A bench tube mixer needs a case over its drive and supply, with a sloping panel. Datum: drive axis at bench level; x right, y back, z up, mm.

- Stands on the base at z 28; its Ø4.5 holes: x 0, ±120, y -94, 85.
- End walls close x ±192.
- Lowers over Ø30 rubber mounts at (±143, ±65); their Ø19 caps and a central Ø26 crank orbit at radius 1.8.
- Top between z 109 and 114; Ø21.8 posts at (±174, 0).
- Panel: 60° slope from y -120, z 59. By x and distance up: filters 53.4 x 22.4 (±50, 42), Ø7.9 (±110, 45.5); keys (±29.5, 16), (±70.5, 16), (±110, 31); Ø4.2 standoffs (±122, 12), (±122, 50), (±50, 12), (0, 50).
- Rear: 27.1 x 47.1 inlet (x 85, z 66) for 1.5 sheet; M4 earth stud (55, 75); supply air, x -144 to -47.
- Ethanol wipes; 1,200 a year.

The case must drop over the finished drive and carry panel and inlet. It is one blank of 1.5 mm DC01, the thickness the inlet snaps into, laser cut, folded five times at one 1.5 mm inside radius and powder coated.

Flanges 34 mm wide in front and 17.5 mm behind rest on the base. Six clinch nuts in them let the case be screwed from below. The rear flange is notched round the mounts, which reach y 80 while its edge is at 77.5.

These notches and the deck's leg holes are cut to 35 mm circles. That leaves 2.5 mm between notch and mount during lowering, and (35 - 19) / 2 - 1.8 = 6.2 mm round an orbiting cap. The 36 mm centre hole keeps 3.2 mm from the crank. Panel openings leave 0.3 mm round the filters. Twelve 4 x 30 mm slots behind the supply let its heat out.

The model, in CadQuery:

```python
"""Housing."""

from math import cos, radians, sin, tan
import cadquery as cq

WIDTH, FRONT, BACK = 384, -120, 95
SKIRT_Z, KNEE_Z, DECK_Z, SLOPE = 28, 59, 113, 60
SHEET = 1.5
BEND_R = 1.5
DECK_FRONT = FRONT + (DECK_Z - KNEE_Z) / tan(radians(SLOPE))
FLANGE_FRONT, FLANGE_BACK = -86, 77.5  # inner edges of the bottom flanges
CASE_SCREWS = [(x, y) for x in (-120, 0, 120) for y in (-94, 85)]
LEG_HOLE, POST_HOLE = 35, 27
HUB_HOLE, CLINCH_HOLE, STANDOFF_HOLE = 36, 5.4, 4.2
INLET_X, INLET_Z, INLET_CUT = 85, 66, (27.5, 47.5)  # IEC 60320 C14 inlet; its snaps and the earth stud seat on masked, bare sheet
EARTH_X = 55
EARTH_Z = 75
VENTS, VENT_Z, VENT = [-150 + 10 * k for k in range(12)], 85, (30, 4)
DISPLAYS = [(-50, 42), (50, 42)]
WINDOW = (50, 19)
FILTER_LAP = 2
ARROWS = [(x + side * 20.5, 16) for x, _ in DISPLAYS for side in (-1, 1)]
ROUNDS = [(-110, 31), (110, 31)]
LAMPS, LAMP_D = [(x, 45.5) for x, _ in ROUNDS], 4.5
KEYS = ARROWS + ROUNDS
KEY_HOLE = 6
BOARD_SCREWS = [(-122, 12), (122, 12), (-122, 50), (122, 50), (-50, 12), (50, 12), (0, 50)]
LEGS = [(x, y) for x in (-143, 143) for y in (-65, 65)]
POST_X = 174
POSTS = [(-POST_X, 0), (POST_X, 0)]
PANEL = cq.Plane((0, FRONT, KNEE_Z), (1, 0, 0), (0, -sin(radians(SLOPE)), cos(radians(SLOPE))))
REAR = cq.Plane((0, BACK, 0), (-1, 0, 0), (0, 1, 0))
PROFILE = [(FRONT, SKIRT_Z), (BACK, SKIRT_Z), (BACK, DECK_Z), (DECK_FRONT, DECK_Z), (FRONT, KNEE_Z)]
CORNER_R = 1  # corners of the windows and the inlet cutout

# bent sheet, open at both ends and between the bottom flanges
housing = (
    cq.Workplane("YZ")
    .polyline(PROFILE)
    .close()
    .extrude(WIDTH / 2, both=True)
    .edges("|X")
    .fillet(BEND_R + SHEET)
    .faces("|X")
    .shell(-SHEET)
    .cut(
        cq.Workplane("XY", origin=(0, (FLANGE_FRONT + FLANGE_BACK) / 2, SKIRT_Z))
        .box(WIDTH, FLANGE_BACK - FLANGE_FRONT, 4 * SHEET)
    )
)

# deck
housing = (
    housing.copyWorkplane(cq.Workplane("XY", origin=(0, 0, DECK_Z)))
    .pushPoints([(0, 0)])
    .circle(HUB_HOLE / 2)
    .cutBlind(-SHEET)
    .pushPoints(LEGS)
    .circle(LEG_HOLE / 2)
    .cutBlind(-SHEET)
    .pushPoints(POSTS)
    .circle(POST_HOLE / 2)
    .cutBlind(-SHEET)
)

# bottom flanges
housing = (
    housing.copyWorkplane(cq.Workplane("XY", origin=(0, 0, SKIRT_Z + SHEET)))
    .pushPoints(CASE_SCREWS)
    .circle(CLINCH_HOLE / 2)
    .cutBlind(-SHEET)
    .pushPoints(LEGS)  # the rear flange passes the rubber mounts
    .circle(LEG_HOLE / 2)
    .cutBlind(-SHEET)
)

# sloped panel
housing = (
    housing.copyWorkplane(cq.Workplane(PANEL))
    .pushPoints(DISPLAYS)
    .rect(WINDOW[0] + 2 * (FILTER_LAP - CORNER_R), WINDOW[1] + 2 * (FILTER_LAP - CORNER_R))
    .offset2D(CORNER_R)
    .cutBlind(-SHEET)
    .pushPoints(KEYS)
    .circle(KEY_HOLE / 2)
    .cutBlind(-SHEET)
    .pushPoints(LAMPS)
    .circle((LAMP_D + 2 * FILTER_LAP) / 2)
    .cutBlind(-SHEET)
    .pushPoints(BOARD_SCREWS)
    .circle(STANDOFF_HOLE / 2)
    .cutBlind(-SHEET)
)

# rear wall
housing = (
    housing.copyWorkplane(cq.Workplane(REAR))
    .pushPoints([(-INLET_X, INLET_Z)])
    .rect(INLET_CUT[0] - 2 * CORNER_R, INLET_CUT[1] - 2 * CORNER_R)
    .offset2D(CORNER_R)
    .cutBlind(-SHEET)
    .pushPoints([(-EARTH_X, EARTH_Z)])
    .circle(4 / 2)
    .cutBlind(-SHEET)
    .pushPoints([(-x, VENT_Z) for x in VENTS])
    .slot2D(*VENT, 90)
    .cutBlind(-SHEET)
)

result = housing
```
